A robot car's front wheels each turn on a block that joins kingpin, wheel axle and steering arm. One shape must serve left and right; 6,000 a year. Datum: where the kingpin axis (z) and axle axis (x) cross.

- Two 2 mm plates with 4.4 mm holes hold it. Their inner faces are at z = ±10. It turns ±45°.
- A 2.6 × 8 mm tapping screw with a 4.9 mm head enters each kingpin end. The heads keep the plates on but must not clamp them.
- A 2.5 mm steel axle turns in it. Wheel hub and collar face it at x = ±9.85.
- An M3 stud along y carries the arm, whose foot is at y = 9.9. The stud's tip is at y = 3.2.
- Wheel load: up to 3.5 N, 17.25 mm out along x.
- Steering force: up to 3.5 N at y = 37.5.

Three axes cross here, so the block is three crossing barrels, 9, 8.6 and 7.4 mm across. It is moulded in PA6, which is its own bearing on axle and plates and holds threads that the screws and stud form. The axle's bore runs right through, so the same piece fits both sides.

The body is 19.6 mm high, with 0.2 mm of float at each plate. Spigots of 4.2 mm turn in the plates' holes and stand 0.4 mm proud. Each screw passes through a 2.7 mm bore and tightens on the spigot's end, so it can't clamp the plate. With 0.2 mm against 0.4, the shoulder takes the thrust before a head does.

The axle's bore is 2.7 mm, and its boss ends at 9.7 mm, 0.15 mm from hub and collar. The stud's hole stops at y = 2.4: 0.8 mm past the stud, with 1 mm of wall left to the axle's bore.

The opposite arm boss takes the gate, because nothing seats on its end.

The model, in CadQuery:

```python
"""Knuckle. A six-way cross, the same left and right: kingpin along Z, axle along X, steering arm along Y."""

import math
import cadquery as cq

SHEET = 2
GAP = 20
LEAD_IN, ROOT_R = 0.3, 0.5
DRAFT, LEAST_DRAFT = 1, 0.6
KNUCKLE_FLOAT = 0.4  # outlasts the tolerance of the moulding and of the plates' spacing, and the nylon's swelling
KNUCKLE_H = GAP - KNUCKLE_FLOAT
KNUCKLE_REACH = 9.7
KINGPIN_BOSS_D, ARM_BOSS_D, AXLE_BOSS_D = 9, 8.6, 7.4
SPIGOT_D, SPIGOT_BORE = 4.2, 2.7  # the journal in each plate; its screw passes clear, and is tightened on its end
HEAD_FLOAT = 0.4  # spigot's end beyond the plate: twice the shoulder's float, so that the shoulder takes the weight
SPIGOT_Z = GAP / 2 + SHEET + HEAD_FLOAT
KINGPIN_PILOT, STUD_PILOT = 2.1, 2.75  # the stud's hole tapers through M3's pitch diameter, 2.675
KINGPIN_PILOT_L, STUD_PILOT_L = 6.8, 7.3
AXLE_BORE = 2.7  # 0.2 of play on the axle


def slope(length, angle=DRAFT):
    return length * math.tan(math.radians(angle))


def section(points):
    """A half section (radius, z), ready to revolve about Z."""
    return cq.Workplane("XZ").polyline(points).close()


def pilot(diameter, depth):
    """A cored hole with its lead-in, from z = 0 down."""
    return section([(0, 0), (0, -depth), (diameter / 2 - slope(depth, LEAST_DRAFT), -depth),
                    (diameter / 2, -LEAD_IN), (diameter / 2 + LEAD_IN, 0)]).revolve(360, (0, 0, 0), (0, 1, 0))


kingpin_pilot = pilot(KINGPIN_PILOT, KINGPIN_PILOT_L).translate((0, 0, KNUCKLE_H / 2))
stud_pilot = pilot(STUD_PILOT, STUD_PILOT_L).rotate((0, 0, 0), (1, 0, 0), -90).translate((0, KNUCKLE_REACH, 0))
spigot_bore = (
    cq.Workplane("XY").workplane(offset=KNUCKLE_H / 2)
    .circle(SPIGOT_BORE / 2).extrude(SPIGOT_Z - KNUCKLE_H / 2)
)
end_r, bore_r = KINGPIN_BOSS_D / 2 - slope(KNUCKLE_H / 2, LEAST_DRAFT), AXLE_BORE / 2

arm_boss = cq.Workplane("XY").cylinder(2 * KNUCKLE_REACH, ARM_BOSS_D / 2).rotate((0, 0, 0), (1, 0, 0), 90)
axle_boss = cq.Workplane("XY").cylinder(2 * KNUCKLE_REACH, AXLE_BOSS_D / 2).rotate((0, 0, 0), (0, 1, 0), 90)
knuckle = (
    section([(0, -KNUCKLE_H / 2), (end_r, -KNUCKLE_H / 2), (KINGPIN_BOSS_D / 2, 0), (end_r, KNUCKLE_H / 2), (0, KNUCKLE_H / 2)])
    .revolve(360, (0, 0, 0), (0, 1, 0))
    .union(arm_boss)
    .union(axle_boss)
)
knuckle = knuckle.edges("%BSPLINE").fillet(ROOT_R)
knuckle = knuckle.faces("%PLANE").edges().fillet(LEAD_IN)

# the end at -Y, which carries no arm, takes the gate, and is drafted from the parting
drafted_y = -KNUCKLE_REACH + slope(ARM_BOSS_D)
gate_end = (
    cq.Workplane("YZ")
    .polyline([(-KNUCKLE_REACH, 0), (drafted_y, ARM_BOSS_D), (-KNUCKLE_REACH - 1, ARM_BOSS_D),
               (-KNUCKLE_REACH - 1, -ARM_BOSS_D), (drafted_y, -ARM_BOSS_D)])
    .close()
    .extrude(ARM_BOSS_D, both=True)
)
knuckle = knuckle.cut(gate_end)

knuckle = knuckle.union(cq.Workplane("XY").cylinder(2 * SPIGOT_Z, SPIGOT_D / 2))
knuckle = knuckle.faces("<Z or >Z").edges().chamfer(LEAD_IN)

knuckle = knuckle.cut(spigot_bore).cut(spigot_bore.mirror("XY"))
knuckle = knuckle.cut(kingpin_pilot).cut(kingpin_pilot.mirror("XY"))
knuckle = knuckle.cut(stud_pilot).cut(stud_pilot.mirror("XZ"))

half = [(KNUCKLE_REACH, 0), (KNUCKLE_REACH, bore_r + LEAD_IN), (KNUCKLE_REACH - LEAD_IN, bore_r)]
axle_bore = (
    cq.Workplane("XY")
    .polyline(half + [(-x, r) for x, r in reversed(half)])
    .close()
    .revolve(360, (0, 0, 0), (1, 0, 0))
)
knuckle = knuckle.cut(axle_bore)

result = knuckle
```
